The moving arm of a brass desk lamp carries a shade in front and a ball behind, with its wiring inside. Distances run forward from the pivot, which is 10.5 mm in front of the base's centre. A disc 45 mm across, bored 11.1 mm crosswise, is soldered on at the pivot; a 4.2 mm cable comes out of a chamber in the disc's face, 31 mm across, and must enter the arm there. In front, a swivel needs an 11 mm outside, and a soldered shank 7.5 mm across and 10 mm long goes into the end. The shade's centre lies 176.5 mm beyond that end and must reach 320 mm or more from the base's centre. The tail ball has a socket 11.1 mm across and 24 mm deep. Bending at the disc reaches 5.4 N m before the lamp tips. Make 2,000 a year.

A straight drawn tube in C260 brass gives the polish, the passage and the strength in one piece. It is 11 mm across with a 1.8 mm wall. Its section modulus is 104 mm³, so 5.4 N m makes about 52 N/mm², far below the yield of drawn brass. The 7.4 mm bore passes the cable easily.

The front reaches 182 mm from the pivot, which puts the shade's centre 369 mm from the base's centre. The tail runs back 196 mm.

The front end is opened to 7.6 mm for 11 mm, a soldering fit for the shank with 1 mm to spare, and 1.7 mm of wall remains. A round-ended window, 16 x 6 mm, faces the disc's chamber. It is centred 3 mm forward of the pivot so that the cable slants in towards the shade. The whole window lies inside the disc, which supports the tube where it is cut. Its edges are deburred.

The model, in FreeCAD:

```python
"""Boom."""

import FreeCAD as App
import Part
from FreeCAD import Vector

SLIP = 0.1  # play of slip fits and soldered laps
WINDOW_L, WINDOW_W, WINDOW_SHIFT = 16, 6, 3  # where the cable slants out of the disc's chamber into the boom
BOOM_D, BOOM_WALL, BOOM_FRONT, BOOM_TAIL = 11, 1.8, 182, 196
SHANK_D = 7.5
SHANK_L = 10

tail = Vector(0, 0, -BOOM_TAIL)
boom = Part.makeCylinder(BOOM_D / 2, BOOM_TAIL + BOOM_FRONT, tail)
bore = Part.makeCylinder(BOOM_D / 2 - BOOM_WALL, BOOM_TAIL + BOOM_FRONT, tail)
socket = Part.makeCylinder((SHANK_D + SLIP) / 2, SHANK_L + 1, Vector(0, 0, BOOM_FRONT - SHANK_L - 1))
boom = boom.cut(bore).cut(socket)

# deburred
r = WINDOW_W / 2
top = WINDOW_SHIFT + WINDOW_L / 2
bottom = WINDOW_SHIFT - WINDOW_L / 2
a = Vector(r, 0, top - r)
b = Vector(-r, 0, top - r)
c = Vector(-r, 0, bottom + r)
d = Vector(r, 0, bottom + r)
outline = Part.Wire([
    Part.Arc(a, Vector(0, 0, top), b).toShape(),
    Part.LineSegment(b, c).toShape(),
    Part.Arc(c, Vector(0, 0, bottom), d).toShape(),
    Part.LineSegment(d, a).toShape(),
])
window = Part.Face(outline).extrude(Vector(0, BOOM_D, 0))

result = boom.cut(window)
Part.show(result)
```
